Room for 25 litres of dust-damping water is needed under a sweeper's rear hood. The datum is the point on the flat shelf below the filler's axis; x is forward, y left, z up. Free space runs from x −155 to 125, y −300 to 222 and z 0 to 346. There the hood's 5 mm roof begins, but to the right of y −190 it curves down, to about z 300 at y −300; the filler passes it through a rubber ring with a 75 mm bore, so that spills stay outside. The filler takes a bought, vented 50 mm bung whose head stands 12 high, and a cover closes at z 379.7. Two 24 mm webbing straps, at y −108 and 112, pass over the top and hold it down. The outlet, a grommet for a 21 mm hole, belongs on the front face at y −48, z 38. The machine jolts over kerbs. Build rate: 300 a year.

At 300 a year a blow mould would never pay, and welded sheet has seams that jolting can open. I rotomould it closed in HDPE, in one piece with its neck, and drill only the two openings.

The body is 220 × 416 × 303 mm with 4 mm walls. Inside that leaves 212 × 408 × 295 mm, just over 25 litres after the corners. All its edges have a 20 mm radius, which helps the powder coat them evenly and gives the straps a soft bend.

The neck is 76 mm outside, so the 75 mm ring grips it. It ends at z 363; the bung's head reaches 375 and clears the cover by 4.7 mm. A small fillet joins it to the body. The outlet sits low on the front wall but above the bottom radius, where the grommet finds a flat face. About 3 litres stay below it.

The model, in OpenSCAD:

```openscad
// Water tank, drawn in the machine's coordinates: the brief's datum lies at (265, -62, 725).

$fn = 48;

COVER_Z = 1076;
BOX_TOP = 725;
TANK_X = [155, 375];
TANK_Y = [-270, 146];
TANK_TOP = 1028;
TANK_WALL = 4;
NECK_D = 76;
TANK_OUTLET = [-110, BOX_TOP + 38];
OUTLET_HOLE = 21;
FILLER_D = 50;

NECK_AT = [(TANK_X[0] + TANK_X[1]) / 2, (TANK_Y[0] + TANK_Y[1]) / 2];
NECK_TOP = COVER_Z + 12;

CORNER_R = 20;
NECK_FOOT_R = 4;
NECK_LIP_R = 8;

function arc(centre, r, from, to, steps) =
    [for (i = [0:steps])
        let (a = from + (to - from) * i / steps)
        centre + r * [cos(a), sin(a)]];

// A ball with vertices at its poles, so that it reaches its full height.
module ball(r) {
    rotate_extrude()
        polygon(arc([0, 0], r, -90, 90, $fn / 2));
}

module rounded_box(inset) {
    hull()
        for (x = [TANK_X[0] + CORNER_R, TANK_X[1] - CORNER_R],
             y = [TANK_Y[0] + CORNER_R, TANK_Y[1] - CORNER_R],
             z = [BOX_TOP + CORNER_R, TANK_TOP - CORNER_R])
            translate([x, y, z])
                ball(CORNER_R - inset, $fn = 40);
}

// The neck flares into the tank's top and is rounded at its rim.
module neck(inset) {
    r = NECK_D / 2 - inset;
    foot = NECK_FOOT_R + inset;
    lip = NECK_LIP_R - inset;
    base = TANK_TOP - inset;
    top = NECK_TOP - inset;

    translate(NECK_AT)
        rotate_extrude()
            polygon(concat(
                [[0, TANK_TOP - 10], [r + foot, TANK_TOP - 10]],
                arc([r + foot, base + foot], foot, 270, 180, 6),
                arc([r - lip, top - lip], lip, 0, 90, 6),
                [[0, top]]
            ));
}

module tank_body(inset) {
    rounded_box(inset);
    neck(inset);
}

difference() {
    tank_body(0);
    tank_body(TANK_WALL);

    // filler
    translate([NECK_AT[0], NECK_AT[1], NECK_TOP + 1 - 24])
        cylinder(d = FILLER_D, h = 24);

    // outlet
    translate([TANK_X[1] + 1, TANK_OUTLET[0], TANK_OUTLET[1]])
        rotate([0, -90, 0])
            cylinder(d = OUTLET_HOLE, h = 14);
}
```
